Two plywood trays in a drone's nose lie one above the other, 140 mm apart, the lower 15 mm and the upper 9 mm thick. A wall has to tie their front ends together and carry two things. On its front is a 0.43 kg transmitter, on two M4 screws in the middle plane, 77 and 113 mm above the lower tray. On its back is a stack of trim weights of up to 13.5 kg, on four M6 bolts, with 18 mm washers under their heads on the wall's front, at 58 mm either side of the middle, 18 and 86 mm up; the stack's centre is about 61 mm up. The catapult accelerates all this forward at 7.5 g. The trays are about 140 mm wide here. Three a year.

At 7.5 g the weights pull aft with 13.5 × 74 = 1.0 kN, so the wall works as a short beam between the trays. The upper bolt row gives the largest moment, about 24 N m. In 9 mm plywood, 140 mm wide less two holes, that is 15 MPa, which leaves a good margin.

It is routed flat. Two tenons, 44 mm wide and 9 mm long, stand on the top edge and two on the bottom. They are glued into slots in the trays, so the wall squares the rack up without brackets. Small round reliefs beside each tenon let the shoulders close fully on the trays.

The bolt holes are 10.2 mm for metal sleeves as long as the wall is thick. The bolts then clamp the weights through the sleeves and don't crush the plywood. The washers, 18 mm wide and 1.6 mm thick, must not be left out: a bolt's head is only 10 mm wide, and at launch the weights would draw it through the hole together with its sleeve. With the washer, an upper bolt's 0.32 kN presses on the plywood with less than 2 MPa. The transmitter's screws have plain 4.5 mm holes.

The part in FreeCAD (millimetres):

```python
"""Front plate. Stands between the trays' front ends, and carries the transmitter and the ballast.

Drawn lying flat: x across, y up with the lower tray's top at y = 430, z from the wall's back to its front.
"""

import FreeCAD as App
import Part
from FreeCAD import Vector

ROUTER_R = 3.2  # inside corners of routed plywood
TRAY_T = 9
PAYLOAD_TRAY_T = 15
PAYLOAD_TRAY_Z = 415
EQUIPMENT_TRAY_Z = 570
TENON = (34, 44)
LOWER_DECK = PAYLOAD_TRAY_Z + PAYLOAD_TRAY_T
FRONT_PLATE, FRONT_PLATE_HALF = (231, 9), 70
BALLAST_BOLTS, BALLAST_SLEEVE = [(side * 58, z) for z in (448, 516) for side in (1, -1)], (6.4, 10, FRONT_PLATE[1])
TRANSMITTER = ((0, 525), (96, 66, 28))  # at, size
UNIT_SCREW_PITCH = 36
SIDES = (1, -1)
RELIEF, RELIEF_OFF = ROUTER_R + 0.3, 2.2  # the cutter runs into a corner that has to take a square edge


def tenon(place, width, length, angle=0):
    """Stands on an edge, along the place's y: the tongue to add, and the reliefs to cut beside it."""
    at = App.Placement(Vector(*place, 0), App.Rotation(Vector(0, 0, 1), angle)).toMatrix()
    tongue = Part.makeBox(width, 2 * length, FRONT_PLATE[1], Vector(-width / 2, -length, 0))
    reliefs = []
    for side in SIDES:
        relief = Part.makeCylinder(RELIEF, FRONT_PLATE[1])
        # the seam points away from the plate, so that the corner stays one face
        relief.Placement = App.Placement(
            Vector(side * (width / 2 + RELIEF_OFF), RELIEF_OFF, 0), App.Rotation(Vector(0, 0, 1), 90)
        )
        reliefs.append(relief.transformed(at))
    return tongue.transformed(at), reliefs


def unit_screws(unit):
    x, y = unit[0]
    return [(x, y + way * UNIT_SCREW_PITCH / 2) for way in SIDES]


foot, head = LOWER_DECK, EQUIPMENT_TRAY_Z
tongues, reliefs = zip(*[tenon((way * TENON[0], z), TENON[1], TRAY_T, angle) for way in SIDES for z, angle in ((foot, 180), (head, 0))])

plate = Part.makeBox(2 * FRONT_PLATE_HALF, head - foot, FRONT_PLATE[1], Vector(-FRONT_PLATE_HALF, foot, 0))
plate = plate.multiFuse(list(tongues)).removeSplitter()

cuts = [relief for pair in reliefs for relief in pair]
cuts += [Part.makeCylinder(2.25, FRONT_PLATE[1], Vector(x, y, 0)) for x, y in unit_screws(TRANSMITTER)]
cuts += [Part.makeCylinder(BALLAST_SLEEVE[1] / 2 + 0.1, FRONT_PLATE[1], Vector(x, y, 0)) for x, y in BALLAST_BOLTS]
plate = plate.cut(cuts).removeSplitter()

result = plate
Part.show(result)
```
